The main landing gear of a 40 kg drone is a springy aluminium bow that lies flat under the fuselage. Two clamps, left and right, hold it up.
- Bow: 40 mm wide (fore and aft), 8 mm thick, no holes allowed in it here.
- Fuselage underside: flat 2 mm plastic skin, backed by a metal plate with M6 threads 28 mm ahead of and behind the bow's middle.
- The bow must be gripped tight; the plastic beside it must not take the bolts' force.
- Load: landing on one wheel pulls about 800 N down on one clamp, spread across the bow's width.
- The bow must not shift fore or aft.
- Mud, wet grass and stones; low drag helps.
- 120 a year.

With no holes in the bow, the clamp has to bridge it: a bar under the bow with a shoulder and an M6 bolt at each end. The channel is 40.4 mm wide, so the shoulders also stop the bow moving fore and aft.

The shoulders stand 7.7 mm high beside an 8 mm bow. That 0.3 mm gap makes the bolts squeeze the bow and not the plastic next to it.

Under the bow the bar is 6 mm thick and 16 mm wide. With 800 N spread over the bow, 400 N × 18 mm bends it to about 75 MPa, well below the 240 MPa or more at which 6061-T6 yields.

Tightening can bend the bar far more than a landing. The bolts pull 8 mm outside the bow's edges, so the usual 9 N·m or so for M6, about 7.5 kN a bolt, would bend it to about 625 MPa: it would yield and press its shoulders into the plastic. Tighten the bolts to 1.2 N·m only, with thread-locker. That gives about 1 kN a bolt against the landing's 400 N. Even if the bow presses evenly on the bar, 1,000 N × 18 mm makes about 190 MPa, and the shoulders' outer ends rise about 0.24 mm, within the 0.3 mm gap.

The ends are round, 72 mm overall, so there are no corners to catch grass. The clamp is milled from a block, which gives channel depth and shoulder height from one face. Paint protects it.

The part in FreeCAD (millimetres):

```python
"""Gear clamp. Its underside is on z = 0, 14 mm below the fuselage's skin, and the channel opens upward; x runs aft from the bow's middle."""

import FreeCAD as App
import Part
from FreeCAD import Vector

CLEAR = {2: 2.4, 3: 3.4, 4: 4.5, 5: 5.5, 6: 6.6}  # clearance holes
BOW_T = 8
BOW_EDGES = [(-20, 20), (-20, 20), (-19, 19), (-8, 22), (27, 53), (30, 54)]  # the bow's front and rear edge, from its middle outward; the clamp uses the first pair
CLAMP_SIZE = (72, 16, 14)
CLAMP_BOLT_X = 28

long, wide, high = CLAMP_SIZE
r = wide / 2
x = long / 2 - r  # centre of the rounded ends
outline = Part.Wire([
    Part.LineSegment(Vector(-x, -r, 0), Vector(x, -r, 0)).toShape(),
    Part.Arc(Vector(x, -r, 0), Vector(x + r, 0, 0), Vector(x, r, 0)).toShape(),
    Part.LineSegment(Vector(x, r, 0), Vector(-x, r, 0)).toShape(),
    Part.Arc(Vector(-x, r, 0), Vector(-x - r, 0, 0), Vector(-x, -r, 0)).toShape(),
])
clamp = Part.Face(outline).extrude(Vector(0, 0, high - 0.3))

for bolt_x in (-CLAMP_BOLT_X, CLAMP_BOLT_X):
    clamp = clamp.cut(Part.makeCylinder(CLEAR[6] / 2, high + 2, Vector(bolt_x, 0, -1)))

channel = 2 * BOW_EDGES[0][1] + 0.4
clamp = clamp.cut(Part.makeBox(channel, 2 * wide, high, Vector(-channel / 2, -wide, high - BOW_T)))

result = clamp
Part.show(result)
```
